- Sets the thickness of a cast gel and forms one of its upright sides. One stands at each side of the mould.
- Gel thickness: 0.8 mm, within 0.1.
- Datum: the lower outer corner of the glass; x inward, z up, in mm.
- Glasses: two, 160 wide and 160 high, one on each face. One has a comb opening in its top that starts at x 18.
- Clamp: a flat tip 6 across presses through a plate and the glass at x 14, z 75, with up to 350 N.
- The mould stands in a soft film pouch whose mouth is at z 202. Users must be able to push the spacer down from above, through the film, after loading.
- In contact with gel solution, then washed with detergent for reuse.
- 600 a year.

Thickness is the one dimension that matters here, so it comes from the stock: 0.8 mm PET sheet, laser-cut to outline. The sheet's own tolerance must be checked on delivery, as it goes straight into the gel.

The width is 18 mm. That reaches the comb opening without narrowing it, and puts the whole clamp tip, from 11 to 17 mm inward, over the spacer. Spread over 18 x 160 mm, 350 N is only 0.12 MPa on average, so the strip hardly compresses.

It is 172 mm long. The top 12 mm stands above the glass as a tab to pinch and push, and still ends 30 mm below the pouch's mouth.

The corners have 1 mm radii, which spare the film. PET stands up to the watery solution and to detergent, and is less brittle than acrylic at this thickness.

The part in CadQuery (millimetres):

```python
"""Spacer, drawn flat: y runs up its length, and the origin, mid-face, is at x 9, z 86 from the glass's corner."""

import cadquery as cq

GLASS_H = 160
GLASS_R = 1
SPACER_W, SPACER_T = 18, 0.8  # as wide as the glass's ears, and so under the whole tip of a clamp screw
SPACER_TAB = 12  # stands above the glass
SPACER_L = GLASS_H + SPACER_TAB

result = (
    cq.Workplane("XY")
    .rect(SPACER_W, SPACER_L)
    .extrude(SPACER_T)
    .edges("|Z")
    .fillet(GLASS_R)
)
```
